A pneumatic wire-feed assist hangs in front of a welding robot's column. This housing carries it, out from the column's nose and tilted 25° upward.

Distances run along the housing from its mounting flange.
- The flange is a steel plate, 150 × 200 mm. A plate also closes the front end.
- The assist, 2.2 kg, hangs under the housing with its middle at 250 mm. Four M6 screws hold it on a pattern 52 mm across by 150 mm along.
- An insulating pad, 70 mm wide, lies between them from 67 to 337 mm.
- Exhaust air leaves the assist at 310 mm and must get to an M12 silencer on top.
- Workshop dust; 100 a year.

The load, about 15 N m at the flange, 5 from the assist and 10 from the housing's own steel, asks nothing of the section, so the pad and the air path choose it. Hollow section, 120 mm wide, 100 high and 5 mm thick, gives a flat of 100 mm underneath, and the 70 mm pad lies fully on it. Sawn to 340 mm it just covers the pad's far end. S235 welds readily to the two end plates.

The 5 mm wall takes the four M6 threads directly, with five turns each, so no nuts are needed inside a closed box. At 310 mm an 8 mm hole passes through the bottom wall, and the M12 thread for the silencer lies straight above it. The exhaust crosses the housing without a pipe.

One side also has a 12 mm hole and an M5 thread. Both open into the space that the exhaust crosses, so a blanking plug and an M5 × 8 screw must close them; otherwise air and noise get out past the silencer.

CAD program (build123d, mm):

```python
"""Nose housing. z runs along it from the mounting flange, and x points to its top."""

from build123d import *

NOSE_BOX = (100, 120, 340)
NOSE_BOX_WALL = 5
ASSIST_AT = 250
ASSIST_SCREWS = [(x, ASSIST_AT + y) for x in (-26, 26) for y in (-75, 75)]
SILENCER_AT, NOSE_PLUG_AT, NOSE_PLUG_D, NOSE_SCREW_AT = 310, (5, 312), 12, (32, 270)
CENTRE = [(0, 0)]
ALONG_X = Rot(0, 90, 0)


def rod(d, z0, z1, points=CENTRE, at=Location(), mode=Mode.ADD):
    """Cylinders from z0 to z1 in the frame at."""
    with Locations(*[at * Pos(x, y, (z0 + z1) / 2) for x, y in points]):
        Cylinder(d / 2, abs(z1 - z0), mode=mode)


def drill(d, z0, z1, points=CENTRE, at=Location()):
    rod(d, z0, z1, points, at, Mode.SUBTRACT)


def slab(w, h, z0, z1, r=0, points=CENTRE, at=Location(), mode=Mode.ADD):
    """Blocks from z0 to z1, with upright corners of radius r."""
    with BuildSketch(Plane(at * Pos(0, 0, min(z0, z1)))) as section:
        with Locations(*points):
            RectangleRounded(w, h, r) if r else Rectangle(w, h)
    extrude(section.sketch, abs(z1 - z0), mode=mode)


SIDE = Rot(90, 0, 0)
NOSE_UNDER = Plane((-NOSE_BOX[0] / 2, 0, 0), x_dir=(0, -1, 0), z_dir=(-1, 0, 0)).location
NOSE_VENT = Pos(NOSE_BOX[0] / 2, 0, SILENCER_AT) * ALONG_X  # the air motor exhausts through the housing
NOSE_PLUG, NOSE_SCREW = (Pos(up, -NOSE_BOX[1] / 2, along) * SIDE for up, along in (NOSE_PLUG_AT, NOSE_SCREW_AT))

w, h, length = NOSE_BOX
with BuildPart() as part:
    slab(w, h, 0, length, 2 * NOSE_BOX_WALL)
    slab(w - 2 * NOSE_BOX_WALL, h - 2 * NOSE_BOX_WALL, 0, length, NOSE_BOX_WALL, mode=Mode.SUBTRACT)
    drill(6, -NOSE_BOX_WALL, 0, ASSIST_SCREWS, NOSE_UNDER)
    drill(12, -NOSE_BOX_WALL, 0, at=NOSE_VENT)
    drill(8, -w, 0, at=NOSE_VENT)
    drill(NOSE_PLUG_D, -NOSE_BOX_WALL, 0, at=NOSE_PLUG)
    drill(5, -NOSE_BOX_WALL, 0, at=NOSE_SCREW)

result = part.part
```
